In a camera robot's wrist, one servo tilts a second servo that pans the camera. The part between them is wanted. Datum: the tilt axis, at the middle of its servo.

1. Tilt servo: two turning discs face outwards, 56 mm apart over their faces, 26 mm across, each with eight M2.5 threads on a 22 mm circle.
2. Pan servo: its 33.5 × 58.5 mm back is square to the link, long side parallel to the tilt axis and centred. M2.5 threads are ±12 mm across, and 2.5 and 18.5 mm to one side of centre.
3. The tilt servo's fork lies behind the axis: 52 mm wide, 33.5 mm thick. Rubber pads, 49 to 59 mm from the axis, bring it to 19.25 mm from its centreline on both faces.
4. Tilt is ±140° from straight; the part must then land on a pad soon after.
5. Stall torque 10.6 N m. Keep it light. 100 a year.

The two discs call for two parallel legs, and the pan servo for a flat web between them: a U bent from one strip. I cut it by laser from 2.28 mm 5052-H32, which bends well at a 2.5 mm inside radius, and anodise it.

The strip is 34 mm wide. If one leg takes the whole 10.6 N m, it sees about 31 MPa across the screw holes. The legs stand 56 mm apart inside, so they pass the fork with 2 mm each side.

Tilt range sets the length. With the web's outer face 54 mm from the axis, its inner edge is 20.2 mm from the fork's centreline at 140°, and meets the pad at about 141°.

The leg ends are rounded about the axis. Each has the eight disc holes and an 8 mm hole in the middle, plus four small holes further along. Four 2.9 mm holes in the web hold the pan servo.

The part in CadQuery (millimetres):

```python
"""Yoke."""

import cadquery as cq

GAUGE_13 = 2.28
SERVO_L = 58.5
SERVO_H = 44
SERVO_NOSE = 13.75
HORN_H = 6
HORN_CIRCLE = 22
SERVO_FACE_X = 12
SERVO_FACE_Y = (18, 34)
YOKE_W, YOKE_L, YOKE_BEND_R, YOKE_HOLE = 34, 54, 2.5, 8
YOKE_IN = SERVO_H / 2 + HORN_H
PAN_OFFSET = SERVO_L / 2 - SERVO_NOSE
CLEARANCE = {2.5: 2.9, 3: 3.4, 4: 4.5, 5: 5.5, 6: 6.6, 8: 9, 10: 11}
BOTH = (-1, 1)

YOKE_OUT = YOKE_IN + GAUGE_13
YOKE_PATTERN = [(x, s * 9.5) for x in (24, 40) for s in BOTH]
yoke_servo_holes = [(s * SERVO_FACE_X, y - PAN_OFFSET) for s in BOTH for y in SERVO_FACE_Y]

inside = (
    cq.Workplane("XY", origin=(-YOKE_L - GAUGE_13, 0, 0))
    .box(2 * YOKE_L, 2 * YOKE_W, 2 * YOKE_IN, centered=(False, True, True))
    .edges(">X and |Y")
    .fillet(YOKE_BEND_R)
)

yoke = (
    cq.Workplane("XY")
    .moveTo(0, -YOKE_W / 2)
    .lineTo(YOKE_L, -YOKE_W / 2)
    .lineTo(YOKE_L, YOKE_W / 2)
    .lineTo(0, YOKE_W / 2)
    .threePointArc((-YOKE_W / 2, 0), (0, -YOKE_W / 2))
    .close()
    .extrude(YOKE_OUT, both=True)
    .edges(">X and |Y")
    .fillet(YOKE_BEND_R + GAUGE_13)
    .cut(inside)
)

yoke = (
    yoke.faces(">X")
    .workplane(origin=(0, 0, 0))
    .pushPoints(yoke_servo_holes)
    .hole(CLEARANCE[2.5])
    .faces(">Z")
    .workplane(origin=(0, 0, 0))
    .polarArray(HORN_CIRCLE / 2, 0, 360, 8)
    .hole(CLEARANCE[2.5])
    .faces(">Z")
    .workplane(origin=(0, 0, 0))
    .hole(YOKE_HOLE)
    .faces(">Z")
    .workplane(origin=(0, 0, 0))
    .pushPoints(YOKE_PATTERN)
    .hole(2.5)
)

result = yoke
```
